An upright member joins a stacker's two forks to its lifting carriage; heights are from the forks' top face, widths from the centreline. In front, each fork brings two cheeks 24 mm thick, centred at 172 and 328 mm either side, whose heels hook through to the back up to a height of 62 mm, with shanks up to 420 mm and outer faces at 340; behind stand two 12 mm roller plates with outer faces at 234, from -6 to 438, and a chain bar at 110 to 122 between them. Each fork carries 6.9 kN at 643 mm from the front face, the lowered carriage rests on pads at -6 and 260 mm either side, a sensor lead crosses at (205, 18) in a grommet for a 16 mm hole, and 200 are built a year.

Each fork brings in 6.9 kN × 643 mm = 4.4 kN m. The roller plates stand between each fork's two cheeks, so the plate only has to carry that moment a short way sideways. One laser-cut 12 mm sheet of S355, welded to the forks, the roller plates and the chain bar, does this.

- **Slots:** four slots, open at the bottom and 25 mm wide, let the heels pass through, so they can be welded on both faces. A heel is two hot-rolled 12 mm sheets, each of which may be some 0.4 mm over size, so it can measure 24.8 mm. A slot with only a 0.1 mm fit-up gap on each side, 24.2 mm wide, would be 0.6 mm too tight for it.
- **Width, 704 mm:** 12 mm beyond each fork gives the outer fillet weld a place to lie.
- **Lower edge:** it ends at -6 mm, and the parts between the slots land on the pads.
- **Window:** 260 x 210 mm between the roller plates, away from the forks' load path, saves 5 kg. Its corners have a 30 mm radius.
- **Top:** at 500 mm, a band 100 mm high closes the frame above the window.

Edges that hands can meet are broken by 0.3 mm.

The model, in CadQuery:

```python
"""Carriage plate, drawn lying on its back: x runs across from the centreline, y is the height from the forks' top face."""

import cadquery as cq

SIDES = (-1, 1)
EDGE_BREAK = 0.3  # sanded onto the open cut edges of pieces too large to tumble, and into holes that are wider than a finger
PLATE_T = 12  # this plate, and each of the two layers of a fork's cheek
CARRIAGE_H = 500
FORK_SPAN = 680
FORK_W = 180
FORK_TOP_T = 6
FORK_Y = (FORK_SPAN - FORK_W) / 2
HEEL_SLOT_W, HEEL_SLOT_H = 25, 62  # a heel's two hot-rolled sheets can measure 24.8
HEEL_LEAD_AT = (205, 18)
HEEL_LEAD_HOLE = 16


def rect(x0, x1, y0, y1, r):
    return (
        cq.Workplane("XY")
        .moveTo((x0 + x1) / 2, (y0 + y1) / 2)
        .rect(x1 - x0, y1 - y0)
        .extrude(PLATE_T)
        .edges("|Z")
        .fillet(r)
    )


HEELS_Y = [s * FORK_Y + k * (FORK_W / 2 - PLATE_T) for s in SIDES for k in SIDES]

# the forks' heels pass through
heel_slots = (
    cq.Workplane("XY")
    .pushPoints([(y, 0) for y in HEELS_Y])
    .rect(HEEL_SLOT_W, 2 * HEEL_SLOT_H)
    .extrude(PLATE_T)
)

plate = (
    rect(-FORK_SPAN / 2 - PLATE_T, FORK_SPAN / 2 + PLATE_T, -FORK_TOP_T, CARRIAGE_H, 4)
    .cut(heel_slots)
    .cut(rect(-130, 130, 190, CARRIAGE_H - 100, 30))
    .faces("|Z")
    .edges()
    .chamfer(EDGE_BREAK)
)

# the lead hole is narrower than a finger, so its edges stay sharp
result = (
    plate.faces(">Z")
    .workplane(origin=(0, 0, 0))
    .pushPoints([HEEL_LEAD_AT])
    .hole(HEEL_LEAD_HOLE)
)
```
